Between a steel pedestal and the base plate of an XY table stands a riser that sets the table's height and lets its cable in. Take the centre of the cable hole, level with the pedestal's top face, as datum. The pedestal's top spans x ±118 and y −182 to +78, with M8 threads at (±55, ±40) and the 70 mm cable hole at the datum. The base plate lies 62 mm above, over x −112 to +168 and y −70 to +270, with counterbored M8 holes above those threads. An M20 × 1.5 cable socket, threaded for 20 mm, must face −x at height 24 and lead to the cable hole. The table and its load weigh about 600 N and can tip with 95 N m about either axis. Yearly need: 12.

The tipping moment decides the footprint and the table's accuracy asks for two parallel faces. One milled aluminium block gives both; a welded steel box would need machining after welding anyway.

The block is 150 × 140 × 62 mm. Long screws pass from the base plate through four 9 mm holes into the pedestal, so one set clamps all three parts. Taking 95 N m on the 80 mm screw spacing gives 95,000 / 80 / 2 = 590 N a screw, and 430 N on the 110 mm spacing. Even added at one corner that is about 1 kN, little for M8.

A 70 mm bore continues the pedestal's cable hole and leaves 28.5 mm of metal to each screw hole. The socket's 20 mm port enters from −x at height 24. The wall there is 40 mm thick, so the socket's whole thread is held.

The model, in CadQuery:

```python
"""Riser."""

import cadquery as cq

CLEAR = {3: 3.4, 4: 4.5, 5: 5.5, 6: 6.6, 8: 9, 10: 11, 12: 13}
RISER = (150, 140, 62)
RISER_BOLTS = [(u, v) for u in (-55, 55) for v in (-40, 40)]
RISER_BORE, RISER_PORT_Z = 70, 24  # cable way

part = (
    cq.Workplane("XY")
    .box(*RISER, centered=(True, True, False))
    .edges("|Z")
    .fillet(3)
    .faces(">Z")
    .workplane(origin=(0, 0, RISER[2]))
    .hole(RISER_BORE)
    .faces(">Z")
    .workplane(origin=(0, 0, RISER[2]))
    .pushPoints(RISER_BOLTS)
    .hole(CLEAR[8])
)

port = (
    cq.Workplane("YZ", origin=(-RISER[0] / 2, 0, RISER_PORT_Z))
    .circle(20 / 2)
    .extrude(RISER[0] / 2)
)

result = part.cut(port)
```
